A safety scanner in a vehicle's nose must keep its aim when the nose cover is removed, so it needs a support on the frame's end wall.

Datum: the end wall's outer face, at the level of the bracket's screws; y outwards, z up.

- The scanner's bracket lies flat against one upright side of the support, with M5 screws at y 24 and 70, both at z 0.
- The bracket turns on the outer screw and is set at the inner one by 2 mm up or down. It must be clamped from the bracket's side alone.
- The scanner weighs 0.5 kg, with its centre at y 135.
- The end wall is 3 mm steel. A cable opening in it begins at z 39.
- Indoor vehicle with bumps and hard stops; 240 a year.

The load is small: 0.5 kg at 135 mm is 0.66 N m at the wall. What matters is that nothing moves, so I weld the support to the wall instead of adding another screwed joint.

It is a flat 5 mm plate of S235, cut by laser and set on edge. Upright, its 28 mm height resists the weight with a bending stress of about 1 MPa. The 5 mm thickness gives each M5 screw six turns of thread, so the bracket can be clamped without reaching a nut behind it.

The plate stands out 82 mm, 12 mm beyond the outer screw. Its upper edge is at z 14, well below the cable opening. The free corners are rounded by 5 mm, since hands reach past them.

The model, in build123d:

```python
"""Scanner lug. Stands out from the end wall, so that the scanner keeps its aim when the nose comes off.

Drawn lying flat: the wall's outer face is at x = -620 and the lug runs from it towards -x.
y is the height from the level of the screws, and z runs through the plate's thickness.
"""

from build123d import *

MAST_H = 28
MAST_SCREWS = (-690, -644)
RAIL_T = 5
END_Y = 620


def outline(*corners, r=0):
    """A polygon with its corners rounded by r, or by a radius of their own: (x, y, radius)."""
    with BuildSketch() as sketch:
        Polygon(*[c[:2] for c in corners], align=None)
        for x, y, *own in corners:
            if radius := own[0] if own else r:
                fillet(sketch.vertices().sort_by_distance((x, y, 0))[0], radius)
    return sketch.sketch


def holes(plane, points, d, depth, both=False):
    """Round holes from a plane, along its normal."""
    with BuildSketch() as circles:
        with Locations(*points):
            Circle(d / 2)
    extrude(plane * circles.sketch, amount=depth, both=both, mode=Mode.SUBTRACT)


with BuildPart() as lug:
    tip, half = MAST_SCREWS[0] - 12, MAST_H / 2
    extrude(outline((-END_Y, -half), (-END_Y, half), (tip, half, 5), (tip, -half, 5)), amount=RAIL_T)
    holes(Plane.XY, [(y, 0) for y in MAST_SCREWS], 5, RAIL_T)

result = lug.part
```
